At the last cabinet of a line-up, the window through which live 600 V bars would pass on must be shut; 500 line-ups a year each need it once. Taken from the cabinet front and the window's mid-height, the opening runs from 231 to 361 mm and ±414 mm, in a flat 2 mm side wall with pilot holes for #10 screws at 205 and 369 mm from the front, at heights 0, ±210 and ±420. The wall is 381 mm deep; the bar ends come as near as 26.4 mm to its outer face and must keep 25.4 mm from earthed metal, even when somebody leans on the closure with 200 N.

The closure may give way by no more than 26.4 - 25.4 = 1 mm. A flat sheet of 2 mm DC01, bearing on the edges of the 130 mm opening, yields about 0.4 mm under 200 N at its middle, so it needs no folds or ribs.

The outline follows the ten screws with 9 mm of edge round them: 182 × 858 mm, with corners of R3. It overlaps the window by at least 15 mm all round. The holes are 5.5 mm, which gives a #10 screw some play against the pilots.

At 500 a year a laser-cut blank needs no tool. It is painted, and screws with serrated heads cut through the paint to earth it.

The part in FreeCAD (millimetres):

```python
"""Bus closing plate."""

import FreeCAD as App
import Part
from FreeCAD import Vector

SHEET = 2
EDGE = 9  # from a screw to the edge of its sheet
CLEAR_10 = 5.5
CLOSING_Y = (30, 205, 369)  # columns of screws, from the cabinet's front; this plate uses the last two
CLOSING_PITCH = 210
CLOSING_R = 3
BUS_CLOSING_HOLES = [(y, CLOSING_PITCH * k) for y in CLOSING_Y[1:] for k in range(-2, 3)]

holes = BUS_CLOSING_HOLES

ys, zs = zip(*holes)
size = (max(ys) - min(ys) + 2 * EDGE, max(zs) - min(zs) + 2 * EDGE)
plate = Part.makeBox(SHEET, size[0], size[1], Vector(0, min(ys) - EDGE, min(zs) - EDGE))
corners = [e for e in plate.Edges if abs(e.Length - SHEET) < 1e-6]
plate = plate.makeFillet(CLOSING_R, corners)
plate = plate.cut([
    Part.makeCylinder(CLEAR_10 / 2, SHEET, Vector(0, y, z), Vector(1, 0, 0))
    for y, z in holes
])

result = plate
Part.show(result)
```
